- Four of these hang the fan of a 160 g unit on its bracket and keep its vibration out of the chassis. That makes 400,000 a year.
- Datum: the bracket's wall face, z = 0, with the fan toward +z.
- Bracket seat: a pocket 10.4 mm wide, from z = 0 to 4, then a floor 1.5 mm thick with a 4 mm round seat, reached from one side through a 6.4 mm mouth and a 3.2 mm slot. Nothing may touch the wall at z = 0.
- Fan flange: 3.6 mm thick, hole 4.4 mm. Behind it, 22 mm is free along the axis.
- Bracket and flange must never touch; up to 3 mm between them is acceptable.
- Fitted by hand, without tools or glue.
- Shock load: 12 N each, any direction.
- Warm, dry air for five years.

Vibration should meet nothing but rubber, and the piece has to fasten itself at both ends. Silicone keeps its spring in warm air. It is moulded as liquid, with the parting along the axis so that the undercuts come free.

- **Head:** 8.6 mm across, its face at z = 2, inside the pocket and 2 mm clear of the wall.
- **Neck:** 4 mm, so it has to squeeze through the 3.2 mm slot and then stays in the round seat. It is 1.3 mm long on a 1.5 mm floor and pulls tight. At 12 N it sees 12 / 12.6 = 1 MPa.
- **Collar:** 8 mm across and 1.5 mm thick, it sets the gap between bracket and fan.
- **Shank:** fills the 4.4 mm hole and is 3.2 mm long for a 3.6 mm flange, again under tension.
- **Barb:** 6 mm across, tapering into a 3 mm tail. The 17 mm tail gives fingers a grip to pull the barb through.

The part in OpenSCAD (millimetres):

```openscad
// Mount. z as in the bracket.

$fn = 96;

HOLE = 4.4;
FLANGE = 3.6;  // at the holes
RIM_H = 5.5;
POCKET_H = 4;
NECK_D = 4;
HEAD_D = 8.6;
HEAD_H = 2;
HEAD_FILLET = 0.5;
SPACER_D = 8;
SPACER_H = 1.5;
BARB_D = 6;
BARB_L = 3;
TAIL_D = 3;
TAIL_L = 17;
// neck and shank are so much shorter than what they grip
NECK_SQUEEZE = 0.2;
SHANK_SQUEEZE = 0.4;
FAN_Y = RIM_H + SPACER_H;

neck = NECK_D / 2;
shank = HOLE / 2;
head = POCKET_H + NECK_SQUEEZE;
barb = FAN_Y + FLANGE - SHANK_SQUEEZE;
tip = barb + BARB_L + TAIL_L;

// A quarter round from the bottom face up to the side, about (x, z).
function bottom_fillet(x, z, r) =
    [for (i = [0 : $fn / 4]) let (a = -90 + i * 360 / $fn) [x + r * cos(a), z + r * sin(a)]];

// A solid of revolution about z through (radius, z) corners.
module turned(profile) {
    rotate_extrude() polygon(profile);
}

module mount() {
    turned(concat(
        [[0, POCKET_H - HEAD_H]],
        bottom_fillet(HEAD_D / 2 - HEAD_FILLET, POCKET_H - HEAD_H + HEAD_FILLET, HEAD_FILLET),
        [
            [HEAD_D / 2, head], [neck, head],
            [neck, RIM_H], [SPACER_D / 2, RIM_H], [SPACER_D / 2, FAN_Y],
            [shank, FAN_Y], [shank, barb], [BARB_D / 2, barb], [BARB_D / 2, barb + 0.5],
            [TAIL_D / 2, barb + BARB_L], [TAIL_D / 2, tip], [0, tip],
        ]
    ));
}

mount();
```
